- Three of these hold a safety scanner below the deck of a driverless truck, and set the height and level of its scanning plane.
- Deck underside to scanner top: 80 mm.
- An M6 screw runs down through the deck and each pillar into the scanner. The three lie on a circle of 66 mm.
- The scanner is 94 mm across and weighs 1.2 kg.
- The plane must stay level to about 10 mm at a distance of 5 m.
- Chilled and normal warehouse air, with vibration from the floor.
- Two scanners a truck: 900 pillars a year.

Equal length matters most. The three screws form a triangle 49.5 mm high, so one pillar 0.1 mm too long tilts the plane by 0.12°, which is 10 mm at 5 m. I therefore face both ends on a lathe, from drawn 6061-T6 tube that already has its bore.

The tube is 16 mm outside and 8 inside, which leaves the M6 screw 1 mm all round. A well-tightened M6 pulls with about 9 kN. On the chamfered end, 15 mm outside, that is 9,000 / 126 = 71 MPa, far below the alloy's yield of some 270. On the 66 mm circle the pillars stay within the scanner's outline by 6 mm. A 0.5 mm chamfer takes the sharp outer edge off each end. Bare aluminium needs no coat here, and a coat would add to the length.

CAD program (build123d, mm):

```python
"""Scanner pillar."""

from build123d import *

THICK = 12
DECK_Z = 345
DECK_UNDER = DECK_Z - THICK
SCANNER_TOP = 253
PILLAR_D, PILLAR_BORE, PILLAR_H = 16, 8, DECK_UNDER - SCANNER_TOP
ON_BASE = (Align.CENTER, Align.CENTER, Align.MIN)


def through(places, d, reach):
    with Locations(*places):
        Cylinder(d / 2, 2 * reach, mode=Mode.SUBTRACT)


with BuildPart() as part:
    Cylinder(PILLAR_D / 2, PILLAR_H, align=ON_BASE)
    chamfer(part.edges().filter_by(GeomType.CIRCLE), 0.5)
    through([Pos()], PILLAR_BORE, PILLAR_H)

result = part.part
```
